A drone's motor controller sheds its heat into a cast heat sink below it. Something must carry the heat across the gap between them.

- The sink has a raised flat land of 28.6 × 41.6 mm with 2 mm corners, facing the hot area of the circuit board.
- Four posts hold the board 0.8 mm above the land. This gap varies a little from casting to casting.
- Heat to carry: assume 50 W, with at most 15 K lost across the gap.
- The board's underside carries up to 60 V and must stay insulated from the sink.
- It must not load the board enough to bend it, and must stay in place while the sink is offered up from below.
- Rotor vibration; air up to 40 °C.
- 80,000 a year.

Grease would not fill 0.8 mm reliably or insulate for certain, so I use a soft silicone sheet. It is 1 mm thick when free and is squeezed by a fifth in the 0.8 mm gap. That keeps contact when castings vary, and the posts, not the pad, set the board's height.

The pad covers the whole land with 0.2 mm over all round, 29 × 42 mm with 2 mm corners, because any bare area would be lost to the heat flow. The sheet must conduct at least 3 W/m K: then 50 W × 0.0008 m / (3 × 0.00119 m²) is 11 K.

The outline is flat and simple, so a steel-rule die cuts it from sheet. The silicone's own tack holds it on the land until the screws close the joint.

CAD program (CadQuery, mm):

```python
"""Thermal pad."""

import cadquery as cq

SINK_LAND = (-3, 26, -21, 21)
PAD_T = 1

x0, x1, y0, y1 = SINK_LAND

result = (
    cq.Workplane("XY", origin=((x0 + x1) / 2, (y0 + y1) / 2, -PAD_T))
    .rect(x1 - x0, y1 - y0)
    .extrude(PAD_T)
    .edges("|Z")
    .fillet(2)
)
```
